Two of these hold a 65 g resolver stator in a servo motor against vibration, yet must let it be turned for setting and lifted out; 12,000 are needed a year. The resolver is 36.83 across and sits 1 mm deep in a flat web; its end land is 2.4 thick, so its top is 1.4 above the web, followed by a groove 2 wide with a 34.4 root diameter. An M3 screw with a spring washer stands on either side, 22 from the resolver's axis, and a wall follows at 27.2.

The resolver's edge is 3.6 mm from the screw, so the clamp is a small stepped disc round it. Its foot, 6.9 across, stands beside the resolver. Its head, 9.4 across and 1.8 thick, reaches 1.1 mm over the land and fits in the 2 mm groove without touching the root.

A flat 3.3 from the screw cuts one side. Turned toward the resolver, it clears the edge by 0.3, so half a turn frees the resolver without taking the clamp off. In use the flat faces the wall.

The foot is 1.4 high, as high as the land stands. It is relieved by 0.3 except for a heel at the flat, so the clamp rests level on heel and lip with the screw between them. About two fifths of the screw's force then reaches the resolver, whatever the flatness in the middle.

Pressing from iron powder forms step, flat, heel and hole in one stroke.

CAD program (FreeCAD, mm):

```python
"""Resolver clamp. Its lip lies in the resolver's groove; half a turn brings the flat round and frees it."""

import math
import FreeCAD as App
import Part
from FreeCAD import Vector

RESOLVER_LAND = 2.4
RESOLVER_SEAT = 1
CLAMP_D = 9.4
CLAMP_FOOT_D = 6.9
CLAMP_T = 1.8
CLAMP_FLAT = 3.3
CLAMP_FOOT_H = RESOLVER_LAND - RESOLVER_SEAT
HEEL_X, HEEL_H = 1.9, 0.3  # the clamp lies level on its heel and its lip, with the screw between them
M3_HOLE_D = 3.4


def slope(length, degrees):
    return length * math.tan(math.radians(degrees))


def clamp_outline(diameter):
    radius = diameter / 2
    y = math.sqrt(radius**2 - CLAMP_FLAT**2)
    start, end = Vector(CLAMP_FLAT, y, 0), Vector(CLAMP_FLAT, -y, 0)
    arc = Part.Arc(start, Vector(-radius, 0, 0), end)
    flat = Part.LineSegment(end, start)
    return Part.Face(Part.Wire([arc.toShape(), flat.toShape()]))


def clamp_relief():
    """Under the foot, from the lip's side to the heel."""
    points = [(-CLAMP_D, 0), (HEEL_X + slope(HEEL_H, 10), 0), (HEEL_X, HEEL_H), (-CLAMP_D, HEEL_H)]
    profile = Part.makePolygon([Vector(x, -CLAMP_D, z) for x, z in points + points[:1]])
    return Part.Face(profile).extrude(Vector(0, 2 * CLAMP_D, 0))


foot = clamp_outline(CLAMP_FOOT_D).extrude(Vector(0, 0, CLAMP_FOOT_H))
head = clamp_outline(CLAMP_D).extrude(Vector(0, 0, CLAMP_T))
head.translate(Vector(0, 0, CLAMP_FOOT_H))
hole = Part.makeCylinder(M3_HOLE_D / 2, CLAMP_FOOT_H + CLAMP_T + 2, Vector(0, 0, -1))

clamp = foot.fuse(head).removeSplitter()
clamp = clamp.cut(clamp_relief()).cut(hole).removeSplitter()

result = clamp
Part.show(result)
```
